In a robot vacuum the suction duct lies over the fan, and the joint between them needs a seal that also keeps the fan's hum out of the duct. The fan's flat top has an inlet 24 mm across and stays flat out to 27 mm radius; the duct's floor is 1.6 mm above it, with a 26 mm hole on the same axis. The joint must hold 5,000 Pa of suction in dusty air and take up moulding scatter when the duct is lowered on. Demand is 200,000 a year.

Two hard faces 1.6 mm apart, with some scatter, call for something soft. I use a flat ring of self-adhesive foam, die cut from sheet. It is a soft EPDM sponge with closed cells and a smooth skin, as open-cell foam would let air and dust through.

The foam is 2.4 mm thick. Closing the joint squeezes it by 0.8 mm, a third of its thickness. That leaves it pressing on both faces if the gap comes out a few tenths wider, and it needs little force to close. Being soft, it also passes on little of the fan's vibration.

The inside diameter is 26 mm, the same as the duct's hole. The ring therefore stands 1 mm back from the fan's inlet and does not narrow the air's way. The outside diameter is 38 mm. That gives a sealing band 6 mm wide, well inside the flat part of the fan's top. The inner edge has less to spare: the ring must be centred within 1 mm, or it hangs over the fan's inlet. The adhesive side goes on the fan, and the duct then comes down on the free side.

CAD program (build123d, mm):

```python
"""Fan collar."""

from math import radians, tan
from build123d import *

ADD = Mode.ADD
DRAFT = 0.6  # least draft of walls, ribs and bosses
FAN_EYE_R = 12


def turned(profile, spots=((0, 0),), mode=ADD, on=Plane.XY, seam=90):
    """Revolves a profile of (r, z) or (r, z, corner radius) about z at each spot."""
    with BuildSketch(Plane.XZ) as section:
        with BuildLine():
            Polyline([p[:2] for p in profile], close=True)
        make_face()
        for r, z, *corner in profile:
            if corner:
                fillet(section.vertices().sort_by_distance((r, z, 0))[0], corner[0])
    solid = revolve(section.sketch, Axis.Z, mode=Mode.PRIVATE).solid()
    add([on.location * Pos(x, y) * Rot(0, 0, seam) * solid for x, y in spots], mode=mode)


def ring(inner, outer, z0, z1, spots=((0, 0),), mode=ADD, draft=DRAFT, on=Plane.XY):
    """A round wall between two radii at z0."""
    lean = abs(z1 - z0) * tan(radians(draft))
    turned([(inner, z0), (outer, z0), (outer - lean, z1), (inner + lean, z1)], spots, mode, on)


COLLAR, COLLAR_T = (FAN_EYE_R + 1, FAN_EYE_R + 7), 2.4

with BuildPart() as collar:
    ring(*COLLAR, 0, COLLAR_T, draft=0)

result = collar.part
```
